The tank hose of a car's petrol pump pushes onto this port. The port sits on the side of a steel cup, which is brazed in a furnace and then plated. Measure from the outside of the cup's wall.

- Cup wall: 1.21 mm thick, with an 8.0 mm hole in a flat spot 10.3 mm across.
- Hose: 5/16 in (7.9 mm) fuel hose, held by a screw clamp. It must go on by hand and not slip off.
- Clear bore: 5 mm or more.
- The port must stay square and at its depth in the furnace, without a fixture of its own.
- The joint holds 100 kPa and the tug of a hose on a running engine.
- Petrol, road salt, -40 to 120 °C.
- 30,000 a year.

The port has to hold itself in the cup before the braze does. A 10 mm foot bears on the flat spot outside, and the spigot's end is swaged out to 9.9 mm inside, so the wall is gripped between them. The braze then only has to seal and stiffen.

Outside, the tube is 7.9 mm in diameter and 20 mm long. A 9 mm bead begins 12 mm from the wall and keeps the clamped hose from slipping off. Between foot and bead there is about 11 mm for the clamp. The tip narrows to 7.5 mm to start the hose.

A 6 mm bore leaves 0.95 mm of wall, which is enough under a hose clamp and thin enough to swage.

I cold form it from C10C steel, which flows without cracking and brazes well. Yellow zinc goes on with the cup.

The model, in FreeCAD:

```python
"""Hose nipple."""

import FreeCAD as App
import Part
from FreeCAD import Vector

SHEET = 1.21
NIPPLE_D, NIPPLE_BORE, NIPPLE_L, BEAD_D, BEAD_L, NIPPLE_FOOT = 7.9, 6, 20, 9, 7, 10  # for 5/16 in fuel hose
SWAGE_T = 1
SWAGE_Z = -SHEET - SWAGE_T
NIPPLE = [(NIPPLE_D / 2, 0), (NIPPLE_FOOT / 2, 0), (NIPPLE_FOOT / 2, 0.5), (NIPPLE_D / 2, 1.3), (NIPPLE_D / 2, NIPPLE_L - BEAD_L - 1, 1),
          (BEAD_D / 2, NIPPLE_L - BEAD_L, 1), (BEAD_D / 2 - 0.2, NIPPLE_L - 1.5, 2), (NIPPLE_D / 2 - 0.2, NIPPLE_L), (NIPPLE_BORE / 2, NIPPLE_L)]


def swaged_end(d, bore):
    """A port's spigot, from its bore round to the cup's wall."""
    return [(bore / 2, SWAGE_Z), (d / 2 + SWAGE_T, SWAGE_Z, 0.6), (d / 2 + SWAGE_T, -SHEET), (d / 2, -SHEET)]


outline = swaged_end(NIPPLE_D, NIPPLE_BORE) + NIPPLE

points = [Vector(p[0], 0, p[1]) for p in outline]
profile = Part.Face(Part.makePolygon(points + points[:1]))
result = profile.revolve(Vector(0, 0, 0), Vector(0, 0, 1), 360)

# a third number in an outline point is the fillet radius of that corner
for r, z, fillet in [p for p in outline if len(p) == 3]:
    edges = [
        e for e in result.Edges
        if isinstance(e.Curve, Part.Circle)
        and abs(e.Curve.Radius - r) < 1e-3
        and abs(e.Curve.Center.z - z) < 1e-3
    ]
    result = result.makeFillet(fillet, edges)

Part.show(result)
```
